Please draw the washer between the handle of a book press and the nut that holds it down. Datum: the top of the handle's hub, a flat 31 mm across with a 14.1 mm square hole in it. The screw's square ends 3 mm below that flat, and its M12 thread carries on to 17.5 mm above. The nut is 12 mm high and 19 mm across flats, and needs its full thread. The washer has to bridge the square hole and spread the nut's clamping force; the handle's torque does not pass through it. It is in full view on top of the press, touched often, indoors. Quantity: 1,000 a year.

The square hole measures about 20 mm over its corners, so a standard M12 washer, 24 mm wide, would bear on only 2 mm of iron there. I make this one 30 mm across, almost the full width of the hub's flat.

It is 4 mm thick. With the 12 mm nut that uses 16 of the 17.5 mm of screw, so the nut keeps all its thread. The lower 2 mm is a plain rim; above it a cone narrows to 23 mm, just wider than the nut's corners at about 22 mm. This leads the eye from hub to nut and leaves no sharp step to catch a hand.

The bore is 13 mm for easy fitting over M12. It is turned from brass C360 bar, parted off, tumbled and polished.

CAD program (OpenSCAD, mm):

```openscad
// Handle washer.

$fn = 96;

washer_d = 30;
washer_rim = 2;
washer_top_d = 23;
washer_h = 4;
washer_bore = 13;

rotate_extrude()
    polygon([
        [washer_bore / 2, 0],
        [washer_d / 2, 0],
        [washer_d / 2, washer_rim],
        [washer_top_d / 2, washer_h],
        [washer_bore / 2, washer_h]
    ]);
```
